- Hoses hold this housing still while an air stem turns inside it at 4,000 rpm.
- Datum: its rear face. A bearing of 28 mm outside diameter sits at 1.7 to 8.7 mm, one of 42 mm at 73 to 85 mm, where the housing ends.
- Between them are an air sleeve with O-rings for a 28 mm bore, at 9 to 56.5 mm, and a lip seal, 25 mm outside, at 57 to 63 mm.
- A 4 mm dowel, pressed in opposite the ports at 53.5 mm, keeps the sleeve from turning. A drive-in grease nipple with a 4 mm shank enters from the side at 69 mm and feeds the 42 mm bearing.
- Clamp air must reach the sleeve between 18 and 33 mm, release air between 41 and 54 mm. The sleeve goes in from the rear, its front O-ring stopping at 37 mm.
- Two 3/8 NPT ports, 60 mm apart, face the same side.
- A cap needs three M4 threads on 45 mm at the rear; a front retainer takes three M4 screws on 61 mm.
- The front end enters a turning recess, 91 mm across, by 3.5 mm.
- Pressure reaches 7 bar; at standstill it pushes the housing rearward with 227 x 0.7 = 159 N.
- Yearly: 40.

Side ports, screw lugs and a wide flange stand out from a slim barrel, so cutting this from solid would turn most of the block into chips. I cast it in A356 in sand, with 1.5 degrees of draft to a parting through the axis, and machine the working faces.

One 28 mm bore takes both the sleeve and the rear bearing, which keeps them in line. In the 45 mm barrel it leaves 8.5 mm of wall, ample for 7 bar. The 42 mm seat is bored from the other end.

Each port joins the bore by a slanted 5 mm drilling. The drill enters through the housing's open ends, so no outside hole needs a plug. The sleeve's front O-ring must pass the clamp drilling on its way in; a ramped undercut, 30 mm in diameter, keeps it off the sharp edge.

The front flange is 89 mm across and runs in the 91 mm recess with 1 mm all round. The rear flange is scalloped in three places, so a key can reach the retainer's screws.

The model, in FreeCAD:

```python
"""Union housing."""

import math
import FreeCAD as App
import Part
from FreeCAD import Vector

EDGE = 0.5  # broken edge
LEAD = 1  # lead-in
UNDERCUT_DEEP, UNDERCUT_RAMP = 1, 2  # where a seal is pushed past a cross hole
DRILL_POINT = 118
DRAFT = 1.5  # of the sand casting, degrees
TAP_PAST, TAP_ROOM = 2, 3  # pitches by which a thread goes past its screw, and the drill past the thread
PITCH = {4: 0.7, 5: 0.8, 6: 1, 8: 1.25, 10: 1.5, 12: 1.75}
CLEAR = {4: 4.5, 5: 5.5, 6: 6.6, 8: 9, 10: 11, 12: 13.5}
COUNTERBORE = {4: 8, 5: 9.5, 6: 11, 8: 14}
NPT_3_8 = (16.7, 1.411)
PIPE_DRILL = {NPT_3_8: 14.7}
RETAINER_SCREW = (4, 20)
UNION_SCREW = (4, 16)
DUCT_D = 5
UNION_L = 85
UNION_BARREL_D = 45
UNION_FLANGE_D, UNION_FLANGE_T, UNION_FLANGE_SLOPE, UNION_FLANGE_EDGE, UNION_FLANGE_BLEND = 89, 7, 8, 5, 4
UNION_BOSS_D, UNION_BOSS_L, UNION_BOSS_SLOPE, UNION_BOSS_EDGE, UNION_BLEND = 61, 24, 5, 2.5, 3
UNION_END_D, UNION_END_T, UNION_END_SLOPE, UNION_END_BLEND = 58, 8, 3, 2
UNION_STOCK = 2  # as cast: machining stock
LUG_ANGLES, LUG_D, LUG_BLEND, LUG_SPOT_DEEP = (90, 210, 330), 15, 5, 8  # for the retainer's screws
SCALLOP_D, SCALLOP_EDGE = 10, 9  # the key's way to them
END_LUG_ANGLES, END_LUG_CIRCLE, END_LUG_D, END_LUG_L, END_LUG_EDGE, END_LUG_BLEND = (0, 120, 240), 45, 12, 19, 3, 2.5
PORT_Z, PORT_PITCH, PORT_BOSS_D, PORT_TOP, PORT_BOTTOM, PORT_END_R = 28.5, 60, 27, 29, -10, 12
PORT_ROOT_D, PORT_EDGE, PORT_BLEND = 29, 5, 5
PORT_THREAD_L, PORT_DRILL_L, PORT_AIM = 18, 29, 27  # deep enough for the taper tap to cut to gauge
RELEASE_SLANT, CLAMP_SLANT, SLANT_L, SLANT_Y, CLAMP_AIM_Z = 36, 48, 35, 2, 33  # drillings from the bore to the ports
CLAMP_MOUTH_Z, MOUTH_W = 22, 8  # an undercut where the sleeve's front O-ring passes the clamp drilling
GUSSET_Z, GUSSET_L, GUSSET_REACH, GUSSET_H, GUSSET_EDGE = 32.5, 42, 39, 22, 4
NIPPLE_PAD, NIPPLE_PAD_W, NIPPLE_PAD_R, NIPPLE_Y, NIPPLE_Z = 40, 15, 3, -7, 69
NIPPLE_SHANK = (4, 5)
UNION_BEARING = (20, 42, 12, 0.6)  # 6004: bore, outside, width, corner
STEADY_BEARING = (15, 28, 7, 0.3)  # 6902, open, on the stem's tip and in the bore that takes the sleeve: oiled air that leaks between sleeve and stem oils it
GREASE_ROOM_D = 36
GREASE_ROOM_L = 7
UNION_SEAL, UNION_SEAL_Z = (17, 25, 6), 57  # between the release air and the grease: it bears pressure only at standstill
UNION_BORE = STEADY_BEARING[1]
UNION_LAND_D = 18
SLEEVE_PIN_L = 12
SLEEVE_PIN_HOLE_D = 3.97
SLEEVE_PIN_Z = 53.5
UNION_CAP_LAND = 0.8
UNION_CAP_GRIP = 5.5
X, Y, Z = Vector(1, 0, 0), Vector(0, 1, 0), Vector(0, 0, 1)
OVER = App.Rotation(X, 180)


def turned(*corners):
    """A turned piece on the z axis. A corner of its half section is (diameter, z)."""
    points = [Vector(d / 2, 0, z) for d, z in corners]
    return Part.Face(Part.makePolygon(points + points[:1])).revolve(Vector(), Z, 360)


def drilled(*corners):
    """A blind hole down the z axis, with the drill's point. The corners go down its side."""
    top, (d, bottom) = corners[0][1], corners[-1]
    point = d / 2 / math.tan(math.radians(DRILL_POINT / 2))
    return turned((0, top), *corners, (0, bottom - point))


def tapped(d, engaged):
    """A blind tapped hole down from z = 0."""
    pitch = PITCH[d]
    drill = round(d - pitch, 1)
    thread = engaged + TAP_PAST * pitch
    return drilled((d, 0), (d, -thread), (drill, -thread), (drill, -thread - TAP_ROOM * pitch))


def counterbored(head, hole, grip, depth):
    """The hole for a cap screw whose head bears on z = 0."""
    return turned((0, depth), (head, depth), (head, 0), (hole, 0), (hole, -grip), (0, -grip))


def undercut(d, z, width):
    """Corners of a ramped undercut in the diameter d, in rising z: it keeps a seal off a cross hole's edge."""
    root, reach = d + 2 * UNDERCUT_DEEP, width / 2 + UNDERCUT_RAMP
    return (d, z - reach), (root, z - width / 2), (root, z + width / 2), (d, z + reach)


def on_circle(d, angles, z, way=App.Rotation()):
    """Places on a bolt circle."""
    return [App.Placement(Vector(), App.Rotation(Z, angle)) * App.Placement(Vector(d / 2, 0, z), way) for angle in angles]


def placed(shape, place):
    return shape.transformed(place.toMatrix())


PORT_PLACES = [App.Placement(Vector(side * PORT_PITCH / 2, PORT_TOP, PORT_Z), App.Rotation(X, -90)) for side in (-1, 1)]  # clamp, release
SLANT_PLACES = [App.Placement(Vector(side * PORT_AIM, SLANT_Y, z), App.Rotation(Y, slant)) * App.Placement(Vector(0, 0, SLANT_L), App.Rotation())
                for side, z, slant in ((-1, CLAMP_AIM_Z, 180 - CLAMP_SLANT), (1, PORT_Z, -RELEASE_SLANT))]
LUG_PLACES = on_circle(UNION_BOSS_D, LUG_ANGLES, UNION_L - UNION_BOSS_L + LUG_SPOT_DEEP, OVER)
NIPPLE_PLACE = App.Placement(Vector(NIPPLE_PAD, NIPPLE_Y, NIPPLE_Z), App.Rotation(Y, 90))


def in_corner(before, corner, after, r):
    """The circle (centre, radius) that rounds a corner between two straight sides."""
    u, v = (before - corner).normalize(), (after - corner).normalize()
    return corner + (u + v) * (r / u.cross(v).Length), r


def between(one, r, other):
    """The circle that touches two others, on the right of the way from one to the other."""
    (a, s), (b, t) = one, other
    way = b - a
    s, t, span = (s - r) ** 2, (t - r) ** 2, way.Length ** 2
    along = (s - t + span) / (2 * span)
    return a + way * along + Vector(way.y, -way.x, 0) * math.sqrt(s / span - along ** 2), r


def rounded(circles):
    """The face in XY whose outline runs anticlockwise round circles (centre, radius), with tangent lines between them.
    A negative radius makes a hollow, and the radius 0 a sharp corner."""
    following = circles[1:] + circles[:1]
    normals = []  # of the outline, where it leaves each circle
    for (a, r), (b, s) in zip(circles, following):
        way = b - a
        run = way.Length ** 2 - (r - s) ** 2
        run = math.sqrt(run) if run > 1e-6 else 0  # touching circles have no line between them
        normals.append((way * (r - s) + Vector(way.y, -way.x, 0) * run).normalize())
    edges = []
    for i, (centre, r) in enumerate(circles):
        if r:
            start, end = [math.atan2(n.y, n.x) for n in (normals[i - 1], normals[i])]
            turn = (end - start) % (2 * math.pi)
            if r < 0:
                turn -= 2 * math.pi
            arc = [centre + Vector(math.cos(a), math.sin(a), 0) * r for a in (start, start + turn / 2, start + turn)]
            edges.append(Part.Arc(*arc).toShape())
        next_centre, next_r = following[i]
        p, q = centre + normals[i] * r, next_centre + normals[i] * next_r
        if (q - p).Length > 1e-4:
            edges.append(Part.LineSegment(p, q).toShape())
    return Part.Face(Part.Wire(edges))


def new_edges(shape, *before):
    """The edges of a shape that lie on no edge of the shapes it was made from."""
    old = Part.Compound([e for s in before for e in s.Edges if not e.Degenerated])

    def is_off(e, t):
        point = e.valueAt(e.FirstParameter + t * (e.LastParameter - e.FirstParameter))
        return old.distToShape(Part.Vertex(point))[0] > 1e-3

    return [e for e in shape.Edges if not e.Degenerated and (is_off(e, 0.3) or is_off(e, 0.6))]


def union_end_outline():
    """The outline that the housing's end, the gasket and the cap share."""
    end = (Vector(), UNION_END_D / 2)
    circles = []
    for place in on_circle(UNION_BOSS_D, LUG_ANGLES, 0):
        scallop = (place.Base, -SCALLOP_D / 2)
        circles += [end, between(end, SCALLOP_EDGE, scallop), scallop, between(scallop, SCALLOP_EDGE, end)]
    return rounded(circles)


def web_corners(left, right, low, radius):
    """The rounded corners, from the top left, of a web below the parting, y = 0, toward which it widens."""
    lean = (NIPPLE_PAD_R - low) * math.tan(math.radians(DRAFT))
    points = [Vector(left, NIPPLE_PAD_R, 0), Vector(left + lean, low, 0), Vector(right - lean, low, 0), Vector(right, NIPPLE_PAD_R, 0)]
    radii = (NIPPLE_PAD_R, radius, radius, NIPPLE_PAD_R)
    return [in_corner(points[i - 1], points[i], points[(i + 1) % 4], radii[i]) for i in range(4)]


def union_boss_outline():
    """The bearing's boss, with three lugs and the pad for the grease nipple."""
    x, y, _ = LUG_PLACES[-1].Base
    side, low = x + LUG_D / 2 + EDGE, y - LUG_D / 2
    boss = (Vector(), UNION_BOSS_D / 2)
    lug = (Vector(0, UNION_BOSS_D / 2, 0), LUG_D / 2)
    web = web_corners(-side, side, low, LUG_D / 2)
    pad = web_corners(0, NIPPLE_PAD + EDGE, -NIPPLE_PAD_W, NIPPLE_PAD_R)

    def beside_boss(way, y):
        """The blend between the boss and a level side."""
        reach = UNION_BOSS_D / 2 + LUG_BLEND
        return Vector(way * math.sqrt(reach ** 2 - y ** 2), y, 0), -LUG_BLEND

    return rounded([
        boss, between(boss, -LUG_BLEND, lug), lug, between(lug, -LUG_BLEND, boss),
        boss, between(boss, -LUG_BLEND, web[0]), web[0], web[1], beside_boss(-1, low - LUG_BLEND),
        boss, beside_boss(1, low - LUG_BLEND), web[2], between(web[2], -LUG_BLEND, pad[2]), pad[2], pad[3],
        beside_boss(1, NIPPLE_PAD_R + LUG_BLEND)])


def cone_disc(d, z, slope, back):
    """An oversize disc: its face rises outward at that slope through the diameter d at z, and its back is flat."""
    rise, r = math.tan(math.radians(slope)), UNION_BOSS_D
    disc = turned((0, z - rise * d / 2), (2 * r, z + rise * (r - d / 2)), (2 * r, back), (0, back))
    return disc.rotated(Vector(), Z, -90)


def drafted_end(z):
    """What the draft takes off a cast face that looks along z: it falls away to both sides of the parting."""
    fall = UNION_FLANGE_D * math.tan(math.radians(DRAFT))
    points = [Vector(-UNION_FLANGE_D, y, h) for y, h in
              ((0, z), (UNION_FLANGE_D, z - fall), (0, z + UNION_L), (-UNION_FLANGE_D, z - fall), (0, z))]
    return Part.Face(Part.makePolygon(points)).extrude(Vector(2 * UNION_FLANGE_D, 0, 0))


def union_casting():
    """The housing before machining; it parts on y = 0. Its ends are drawn without draft and its rear flange far oversize: the cuts at the end of the program trim them."""
    boss, flange, stock = UNION_L - UNION_BOSS_L, UNION_L - UNION_FLANGE_T, UNION_STOCK
    rim, rear, front = UNION_FLANGE_D + 2 * stock, -2 * stock, UNION_L + 2 * stock
    lean = math.tan(math.radians(DRAFT))

    a, b, c, d = [Vector(x, y, 0) for x, y in (
        (0, PORT_BOTTOM - PORT_TOP), (PORT_ROOT_D / 2, PORT_BOTTOM - PORT_TOP), (PORT_BOSS_D / 2, stock), (0, stock))]
    port_boss = rounded([(a, 0), in_corner(a, b, c, PORT_END_R), in_corner(b, c, d, PORT_EDGE), (d, 0)]).revolve(Vector(), Y, 360)
    ports = Part.Compound([port_boss.rotated(Vector(), Y, 180).translated(PORT_PLACES[0].Base), port_boss.translated(PORT_PLACES[1].Base)])

    # over the release drilling
    inside = (GUSSET_REACH + GUSSET_L - math.hypot(GUSSET_REACH, GUSSET_L)) / 2  # radius of the circle in the triangle
    centre = Vector(inside, -GUSSET_EDGE, GUSSET_Z + inside)
    near = [Vector(x, -GUSSET_EDGE, z) for x, z in ((0, GUSSET_Z), (GUSSET_REACH, GUSSET_Z), (0, GUSSET_Z + GUSSET_L))]
    far = [centre + (p - centre) * (1 - GUSSET_H * lean / inside) + Vector(0, GUSSET_H, 0) for p in near]
    gusset = Part.makeLoft([Part.makePolygon(near + near[:1]), Part.makePolygon(far + far[:1])], True, True)
    gusset = gusset.makeFillet(GUSSET_EDGE, gusset.Edges)

    # lugs for the cap's screws: two end free, the third runs into the release port
    joined, *free = [place.Base for place in on_circle(END_LUG_CIRCLE, END_LUG_ANGLES, 0)]
    lugs = [Part.makeCylinder(END_LUG_D / 2, PORT_Z).rotated(Vector(), Z, 180).translated(joined)]
    for p in free:
        inner = p - Vector(END_LUG_D * lean, math.copysign(END_LUG_D, p.y), 0)
        lug = rounded([(p, END_LUG_D / 2), (inner, END_LUG_D / 2)]).extrude(Vector(0, 0, END_LUG_L + LEAD))
        lug = lug.cut(drafted_end(END_LUG_L + EDGE))
        lugs.append(lug.makeFillet(END_LUG_EDGE, [e for e in lug.Edges if e.BoundBox.ZMin > END_LUG_L / 2]))
    lugs = Part.Compound(lugs)

    # the bearing's boss, on the flange that enters the turning recess
    outline = union_boss_outline().translated(Vector(0, 0, boss - UNION_BLEND))
    block = outline.extrude(Vector(0, 0, UNION_BOSS_L + UNION_BLEND))
    disc = cone_disc(UNION_BARREL_D, boss, UNION_BOSS_SLOPE, rear)
    hub = block.cut(disc)
    hub = hub.makeFillet(UNION_BOSS_EDGE, new_edges(hub, block, disc))
    disc = cone_disc(UNION_FLANGE_D, flange, UNION_FLANGE_SLOPE, front)
    flanged = hub.fuse(disc)
    flanged = flanged.makeFillet(UNION_FLANGE_BLEND, new_edges(flanged, hub, disc))
    round_bar = Part.makeCylinder(rim / 2, front).rotated(Vector(), Z, -90)
    hub = flanged.common(round_bar)
    hub = hub.makeFillet(UNION_FLANGE_EDGE, [e for e in new_edges(hub, flanged, round_bar) if boss <= e.CenterOfMass.z <= UNION_L])

    casting = Part.makeCylinder(UNION_BARREL_D / 2, UNION_L).rotated(Vector(), Z, -90)
    end_flange = cone_disc(UNION_BARREL_D, UNION_END_T, -UNION_END_SLOPE, rear)
    for feature, blend in ((ports, PORT_BLEND), (gusset, UNION_BLEND), (lugs, END_LUG_BLEND), (end_flange, UNION_END_BLEND), (hub, UNION_BLEND)):
        whole = casting.fuse(feature)
        casting = whole.makeFillet(blend, new_edges(whole, casting, feature))
    return casting


def union_holes():
    seat, land = UNION_L - UNION_BEARING[2], UNION_SEAL_Z + UNION_SEAL[2]
    holes = [turned(
        (0, 0), (UNION_BORE + LEAD + EDGE, 0), (UNION_BORE, UNDERCUT_RAMP), *undercut(UNION_BORE, CLAMP_MOUTH_Z, MOUTH_W), (UNION_BORE, UNION_SEAL_Z),
        (UNION_SEAL[1] + 2 * EDGE, UNION_SEAL_Z), (UNION_SEAL[1], UNION_SEAL_Z + EDGE), (UNION_SEAL[1], land), (UNION_LAND_D, land), (UNION_LAND_D, seat - GREASE_ROOM_L),
        (GREASE_ROOM_D, seat - GREASE_ROOM_L), (GREASE_ROOM_D, seat), (UNION_BEARING[1], seat),
        (UNION_BEARING[1], UNION_L - EDGE), (UNION_BEARING[1] + 2 * EDGE, UNION_L), (0, UNION_L))]
    thread, drill = NPT_3_8[0], PIPE_DRILL[NPT_3_8]
    port = drilled((PORT_ROOT_D, UNION_STOCK), (PORT_ROOT_D, 0), (thread, 0), (thread, -PORT_THREAD_L), (drill, -PORT_THREAD_L), (drill, -PORT_DRILL_L))
    holes += [placed(port, place) for place in PORT_PLACES]  # 3/8 NPT
    duct = drilled((DUCT_D, 0), (DUCT_D, -SLANT_L))
    holes += [placed(duct, place) for place in SLANT_PLACES]  # drilled through the open ends
    holes.append(Part.makeCylinder(SLEEVE_PIN_HOLE_D / 2, 2 * SLEEVE_PIN_L, Vector(0, -UNION_BARREL_D / 2 - SLEEVE_PIN_L, SLEEVE_PIN_Z), Y))
    holes.append(placed(counterbored(COUNTERBORE[NIPPLE_SHANK[0]], NIPPLE_SHANK[0], NIPPLE_PAD, LEAD), NIPPLE_PLACE))
    screw = RETAINER_SCREW[0]
    retainer_hole = counterbored(COUNTERBORE[screw], CLEAR[screw], UNION_BOSS_L, LUG_SPOT_DEEP + LEAD)
    holes += [placed(retainer_hole, place) for place in LUG_PLACES]
    cap_hole = tapped(UNION_SCREW[0], UNION_SCREW[1] - UNION_CAP_GRIP - UNION_CAP_LAND)
    holes += [placed(cap_hole, place) for place in on_circle(END_LUG_CIRCLE, END_LUG_ANGLES, 0, OVER)]
    return holes


housing = union_casting().common(Part.makeCylinder(UNION_FLANGE_D, UNION_L))
boss_base = Vector(0, 0, UNION_L - UNION_BOSS_L)
ring = Part.makeCylinder(UNION_FLANGE_D, UNION_BOSS_L, boss_base).cut(Part.makeCylinder(UNION_FLANGE_D / 2, UNION_BOSS_L, boss_base))
housing = housing.cut(ring)
scallop_l = UNION_END_T + UNION_END_BLEND
scallops = Part.makeCylinder(UNION_FLANGE_D, scallop_l).cut(union_end_outline().extrude(Vector(0, 0, scallop_l)))
housing = housing.cut(scallops)
for hole in union_holes():
    housing = housing.cut(hole)

result = housing
Part.show(result)
```
